In the middle of a robot vacuum's glass top, a trim ring has to fill the glass's hole and carry the parts around the power button. Heights count from the plastic deck that it rests on: the glass has a 98 mm hole and its top lies at 4.0 mm, while the deck has a concentric 28 mm hole. The ring holds an aluminium disc, 77 mm across and 0.6 thick with a 25.2 hole, whose face must lie at 4.5. A light ring comes up from below, 25 mm across, with a flange of 27.6 whose upper face lies at 1.6. Hands press and wipe the top, and 100,000 are needed a year.

The ring must locate two round parts at set heights and look even from above. It is moulded in ABS, 97 mm across, which leaves 0.5 mm to the glass all round.

A solid ring 4.5 mm thick would sink as it cools, so the underside is hollowed to 1.6 mm. That leaves 2.3 mm under the disc and gives the light ring's flange its seat. Two feet reach the deck: one 2.9 mm wide at the rim, which takes most of the adhesive, and one 1.5 mm wide at about 31 mm radius, which supports the plate when a hand presses on it.

The disc lies in a recess 77.3 mm across and 0.6 deep, flush with the land around it. The bore is 25.1 mm for the light ring. The outer edge starts at 3.8 mm, just under the glass's face, and slopes up, so a cloth does not catch on it. A narrow groove parts the slope from the land.

CAD program (FreeCAD, mm):

```python
"""Centre ring."""

import FreeCAD as App
import Part
from FreeCAD import Vector

DECK_T = 3.5
HEIGHT = 76
DECK_Z = 68
GLASS_Z = DECK_Z + DECK_T
RING_D = 97
DISC_D = 77
DISC_T = 0.6
LIGHT_D = 25
RING_HOLLOW = 1.6


def spun(*corners):
    """A profile of (radius, z) corners revolved about an upright axis."""
    points = [Vector(x, 0, z) for x, z in corners]
    face = Part.Face(Part.makePolygon(points + points[:1]))
    return face.revolve(Vector(0, 0, 0), Vector(0, 0, 1), 360)


r, top, seat, z = RING_D / 2, HEIGHT - GLASS_Z, HEIGHT - GLASS_Z - DISC_T, RING_HOLLOW
ring = spun((LIGHT_D / 2 + 0.05, z), (30, z), (30.1, 0), (31.6, 0), (31.7, z), (r - 3, z), (r - 2.9, 0), (r, 0), (r - 0.05, top - 0.7), (r - 1.4, top - 0.3), (r - 1.6, top - 0.6), (r - 2.2, top - 0.6), (r - 2.4, top),
            (DISC_D / 2 + 0.15, top), (DISC_D / 2 + 0.15, seat), (LIGHT_D / 2 + 0.05, seat))

result = ring
Part.show(result)
```
